A therapist turns this wheel with thumb and finger to set the lift of an arm support; it takes 0.4 N m at the heaviest setting. It drives a vertical 8 mm spindle whose 12 mm head, 3 mm thick, is at the bottom, its lower face 0.5 mm above the column's underside. The wheel sits in a slot from that underside to 10 mm up, open at the front 10 mm from the spindle's axis and at both sides about 13 mm from it, and closed at the back 15 mm from it. A thrust bearing race, 8 × 15.8 mm, rests on top at 9.5 mm, and the spindle pulls up with 420 N. The yearly need is 120.

The fingers must reach the rim from outside the column. At 28 mm diameter it stands 4 mm out at the front and just proud of both sides, with 1 mm left to the slot's back, and 0.4 N m takes 0.4 / 0.028 = 14 N on thumb and finger. The rim is knurled for grip.

It is turned from aluminium 6061 and anodised. A thickness of 9 mm, from 0.5 to 9.5 mm, keeps the wheel above the column's underside and brings its upper face to the bearing race. The spindle's head sits in a recess 12.5 mm wide and 3 mm deep. The 420 N thus passes from the head through 6 mm of solid wheel into the race, and the fastening carries none of it.

That fastening only transmits torque: one M4 set screw, 8 mm long, from the rim. The first 2 mm of its hole are opened to 4.2 mm, so the screw lies below the surface that the fingers touch.

The model, in build123d:

```python
"""Adjuster wheel. Knurled; it stands out at the front and on both sides."""

from build123d import *

LEAD = 0.5
WHEEL_D = 28
WHEEL_Z = (0.5, 9.5)
WHEEL_SCREW_Z = 6.5
WHEEL_TAP = 8
SPINDLE_D = 8
SPINDLE_HEAD = 12
SPINDLE_HEAD_T = 3
LOW = (Align.CENTER, Align.CENTER, Align.MIN)


def facing(at, way):
    """A place whose z looks that way."""
    return Plane(origin=at, z_dir=way).location


def lead_in(piece, diameter):
    """The circular edges of that diameter."""
    return piece.edges().filter_by(GeomType.CIRCLE).filter_by(lambda e: abs(e.radius - diameter / 2) < 1e-4)


with BuildPart() as wheel:
    with Locations((0, 0, WHEEL_Z[0])):
        Cylinder(WHEEL_D / 2, WHEEL_Z[1] - WHEEL_Z[0], align=LOW)
    chamfer(lead_in(wheel, WHEEL_D), LEAD)
    with Locations(facing((0, 0, WHEEL_Z[0]), (0, 0, -1))):
        CounterBoreHole(SPINDLE_D / 2, SPINDLE_HEAD / 2 + 0.25, SPINDLE_HEAD_T)
    with Locations(facing((WHEEL_D / 2, 0, WHEEL_SCREW_Z), (1, 0, 0))):
        CounterBoreHole(4 / 2, 4.2 / 2, (WHEEL_D - SPINDLE_D) / 2 - WHEEL_TAP, WHEEL_D / 2)  # M4 set screw

result = wheel.part
```
